An air hose runs round a robot's forearm inside a drum-shaped guard. The guard is made in two halves so that it comes off sideways without disturbing the hose. This is the closed half; the hose leaves through the other one.

- Four posts stand on the forearm at 90°, their ends on a radius of 141 mm, each with an M6 thread. This half covers the two at 45° to either side of its middle.
- Behind the posts, another guard ends 17 mm away and doesn't turn with this one. They must not touch.
- In front of the posts, the hose needs cover for at least 115 mm.
- The other half meets this one along two straight joints.
- The load is only the hose's push and a knock by hand. Quantity: 300 a year.

Since the guard carries almost nothing, thin sheet is enough, and the curve itself makes it stiff. The half is cut flat by laser from 2 mm DC01, with its holes, and then rolled. A pressing tool would not pay for a plain curve at this number.

The inner radius is 141 mm, so the sheet lies on the ends of the posts. It spans 179.6° and not 180°. With a like half opposite, that leaves about 1 mm at each joint for rolling error and powder.

The length is 148 mm. The edge starts 13 mm behind the posts, which keeps 4 mm from the fixed guard, and ends 135 mm in front of them. Two 6.6 mm holes, 90° apart and 13 mm from the rear edge, take the M6 screws. The piece is tumbled so that no burr can cut the hose, and powder-coated.

The part in CadQuery (millimetres):

```python
"""Front drum back: the closed half of the guard. z runs forward along the forearm's axis from the rear edge, so the posts lie at z = 13."""

import math
import cadquery as cq

CLEAR = {3: 3.4, 4: 4.5, 5: 5.5, 6: 6.6, 8: 9, 10: 11, 12: 13.5, 16: 17.5, 20: 22}

DRUM_RADIUS = 141
FRONT_SIDE = 45
POST_ANGLES = (0, 90, 180, 270)

t = 2
length = 148
post_z = 13
middle = FRONT_SIDE + 180
start, end = middle - 89.8, middle + 89.8

# Rolled sheet about z from angle start to end
result = (
    cq.Workplane("XZ")
    .moveTo(DRUM_RADIUS, 0)
    .rect(t, length, centered=False)
    .revolve(end - start, (0, 0, 0), (0, 1, 0))
    .rotate((0, 0, 0), (0, 0, 1), start)
)

# A drill with its point, looking inward along x
r = CLEAR[6] / 2
drill = (
    cq.Workplane("XY")
    .polyline([
        (DRUM_RADIUS + t + 3, 0),
        (DRUM_RADIUS + t + 3, r),
        (DRUM_RADIUS, r),
        (DRUM_RADIUS - 0.6 * r, 0),
    ])
    .close()
    .revolve(360, (0, 0, 0), (1, 0, 0))
    .translate((0, 0, post_z))
)

# A hole for each of the screws that falls in this half
for angle in POST_ANGLES:
    if math.cos(math.radians(angle - middle)) > 0:
        result = result.cut(drill.rotate((0, 0, 0), (0, 0, 1), angle))
```
